- Needed: 20,000 a year, for the third reduction of a car servo. 45 teeth, 340 rpm, greased.
- Sits on the hub of a hardened pinion: 3.70 across, ground to h5, 2.05 long from a shoulder at z 0 (datum).
- Driven by a hardened 12-tooth pinion, module 0.3, 20°, shift +0.4, 8.55 away, teeth z -2.8 to 2.0. Tooth force 42 N; it passes on 0.28 N m at stall.
- Room: an output gear turns below z -0.45, the case begins at z 2.15, and a shaft 6.5 across stands 10.4 from the axis.
- Bores of 3 mm and more can be ground.

Face width is short here: the output gear turns below and the case lies above. A 1.9 mm wheel fits and leaves the hub 0.15 proud for thrust. On that width 42 N gives about 1,320 MPa between the flanks, too much for brass or soft steel. The wheel is hardened like its mate: turned and hobbed from 16MnCr5, then case-hardened.

Both the hub and this bore are hard, so the press fit has to be light and exact. The bore is ground to 3.68, H5, which makes it 0.02 tight.

The teeth take a shift of -0.4 to suit the pinion. That brings the tips to 13.9 across, 0.22 clear of the output shaft. Nothing else stands in the way, so the wheel is a plain flat disc.

The part in CadQuery (millimetres):

```python
"""Wheel C."""

from math import acos, cos, pi, radians, sin, tan
import cadquery as cq

FAST_STAGE = (0.3, 12, 45, 0.4, 20)  # module, pinion teeth, wheel teeth, the shift that the pinion gains and the wheel gives up, pressure angle
BACKLASH = 0.015
HARD_PRESS = 0.02  # wheel C and its hub are both hardened and ground, and bear less
HUB_C_D = 3.7
WHEEL_C_W = 1.9


def tip_radius(gear):
    module, teeth, shift, _ = gear
    return module * (teeth / 2 + 1 + shift)


def wheel_of(stage):
    return stage[0], stage[2], -stage[3], stage[4]


def gear_plan(gear, backlash=BACKLASH):
    """An involute spur gear with a tooth on +x."""
    module, teeth, shift, pressure_angle = gear
    alpha, pitch_r = radians(pressure_angle), module * teeth / 2
    base_r, tip_r, root_r = pitch_r * cos(alpha), tip_radius(gear), pitch_r - module * (1.25 - shift)
    foot_r, thickness = max(base_r, root_r), module * (pi / 2 + 2 * shift * tan(alpha)) - backlash
    radii = [foot_r + (tip_r - foot_r) * (k / 4) ** 1.5 for k in range(5)]

    def half(r):
        roll = acos(min(1, base_r / r))
        return thickness / (2 * pitch_r) + tan(alpha) - alpha - tan(roll) + roll

    def at(r, angle):
        return r * cos(angle), r * sin(angle)

    step = 2 * pi / teeth
    plan = cq.Workplane("XY").moveTo(*at(root_r, -half(foot_r)))
    for middle in (k * step for k in range(teeth)):
        if root_r < base_r:
            plan = plan.lineTo(*at(foot_r, middle - half(foot_r)))
        plan = (
            plan.spline([at(r, middle - half(r)) for r in radii[1:]], includeCurrent=True)
            .threePointArc(at(tip_r, middle), at(tip_r, middle + half(tip_r)))
            .spline([at(r, middle + half(r)) for r in radii[-2::-1]], includeCurrent=True)
        )
        if root_r < base_r:
            plan = plan.lineTo(*at(root_r, middle + half(foot_r)))
        plan = plan.threePointArc(at(root_r, middle + step / 2), at(root_r, middle + step - half(foot_r)))
    return plan.close()


teeth = wheel_of(FAST_STAGE)
width = WHEEL_C_W
bore = HUB_C_D - HARD_PRESS

result = gear_plan(teeth).moveTo(0, 0).circle(bore / 2).extrude(width)
```
